The gear at the foot of a drone's rotor shaft takes the motor's torque and also passes the rotor's lift into a bearing. Heights are from the underside of the shaft's lower bush, up positive.

The shaft is 1.5 mm steel, knurled here, and ends at −5.1. A loose nylon washer, 3.5 mm across with a 1.7 mm hole and 0.3 mm thick, lies between gear and bush; leave about 0.3 mm of end play. The acetal pinion has 14 teeth, module 0.3, 20°, shift +0.2, on centres of 6.95 mm, and spans −3.8 to 0.3. The reduction should be about 2.3. Gear and shaft go in together from below, after the pinion is in place.

The room round the gear is 5.5 mm in radius at its narrowest. Lift is 0.4 N, speed up to 13,500 rpm, and a jam puts 1.9 N on the teeth. Allow for 400,000 pieces a year.

With 32 teeth the ratio is 2.29. The gear is 10.1 mm across, inside the 11 mm of room. I mould it in PA6, which runs well against an acetal pinion. Nylon swells in damp air, but the knurl keeps its hold on the shaft.

The face is 2 mm wide. In a jam the teeth see roughly 1.9 / (2 × 0.3 × 0.35) = 9 MPa, low for nylon. The profile shift of −0.2 matches the pinion's +0.2.

The hub is 3.4 mm across and 4.5 mm long in all, which gives the 1.45 mm bore more length on the knurl than the face alone would. It stands 0.2 mm above the teeth, so only the hub touches the washer; 0.3 mm of play remains. The teeth are chamfered on top, 0.35 mm deep at their tips, because that end enters the mesh first. Four 1.2 mm holes pierce the web.

The part in CadQuery (millimetres):

```python
"""Rotor gear. Z points up; the underside of the shaft's lower bush is at z = 14.1."""

import math
import cadquery as cq

DRAFT = 1.0
MODULE = 0.3
GEAR_TEETH = 32
SHIFT = 0.2
THINNED = 0.04
TOOTH_LEAD = (0.6, 0.35)  # the teeth are chamfered where they slide into mesh: inward, along the axis
GEAR_Z, GEAR_FACE, GEAR_HUB_R, GEAR_THRUST = 11.3, 2, 1.7, 0.2
GEAR_HOLES, GEAR_HOLE_R, GEAR_HOLE_AT = 4, 0.6, 2.95
SHAFT_D = 1.5
SHAFT_Z = 9
PRESS = 0.05


def taper(length, draft=DRAFT):
    return abs(length) * math.tan(math.radians(draft))


def post(r, z0, z1):
    """A round post or core pin of radius r at z0 that narrows toward z1."""
    return cq.Solid.makeCone(r, r - taper(z1 - z0), abs(z1 - z0), cq.Vector(0, 0, z0), cq.Vector(0, 0, z1 - z0))


def gear_outline(teeth, shift, z):
    """Involute teeth of 20 degrees, one of them along +x."""
    pitch_r, pressure = MODULE * teeth / 2, math.radians(20)
    base, root, tip = pitch_r * math.cos(pressure), pitch_r + MODULE * (shift - 1.25), pitch_r + MODULE * (shift + 1)
    thick = MODULE * (math.pi / 2 + 2 * shift * math.tan(pressure)) - THINNED

    def point(r, tooth, side):
        roll = math.acos(min(base / r, 1))
        angle = 2 * math.pi * tooth / teeth + side * (thick / 2 / pitch_r + math.tan(pressure) - pressure - math.tan(roll) + roll)
        return r * math.cos(angle), r * math.sin(angle)

    radii = [root + (tip - root) * k / 4 for k in range(5)]
    outline = cq.Workplane("XY", origin=(0, 0, z)).moveTo(*point(root, 0, -1))
    for k in range(teeth):
        if k > 0:
            outline = outline.lineTo(*point(root, k, -1))
        outline = (
            outline.spline([point(r, k, -1) for r in radii[1:]], includeCurrent=True)
            .lineTo(*point(tip, k, 1))
            .spline([point(r, k, 1) for r in radii[-2::-1]], includeCurrent=True)
        )
    return outline.close()


def pressed_bore(shaft, z0, z1, tight=PRESS):
    """A bore that grips a shaft, with a lead-in at z0."""
    r, way = (shaft - tight) / 2, math.copysign(1, z1 - z0)
    return (
        cq.Workplane("XZ")
        .polyline([(0, z0), (r + 0.15, z0), (r, z0 + 0.3 * way), (r, z1), (0, z1)])
        .close()
        .revolve(360, (0, 0, 0), (0, 1, 0))
    )


def tooth_chamfer(teeth, shift, z, way):
    """What is left off the teeth at their end z; way: 1 if that is the top."""
    tip, (inward, along) = MODULE * (teeth / 2 + shift + 1), TOOTH_LEAD
    return (
        cq.Workplane("XZ")
        .polyline([(tip - inward, z), (tip + inward, z), (tip + inward, z - 2 * way * along)])
        .close()
        .revolve(360, (0, 0, 0), (0, 1, 0))
    )


top = GEAR_Z + GEAR_FACE + GEAR_THRUST
result = (
    gear_outline(GEAR_TEETH, -SHIFT, GEAR_Z)
    .polarArray(GEAR_HOLE_AT, 0, 360, GEAR_HOLES)
    .circle(GEAR_HOLE_R)
    .extrude(GEAR_FACE)
    .cut(tooth_chamfer(GEAR_TEETH, -SHIFT, GEAR_Z + GEAR_FACE, 1))
    .union(cq.Workplane(obj=post(GEAR_HUB_R, GEAR_Z, SHAFT_Z)))
    .union(cq.Workplane(obj=post(GEAR_HUB_R, GEAR_Z + GEAR_FACE, top)))
    .cut(pressed_bore(SHAFT_D, top, SHAFT_Z))
)
```
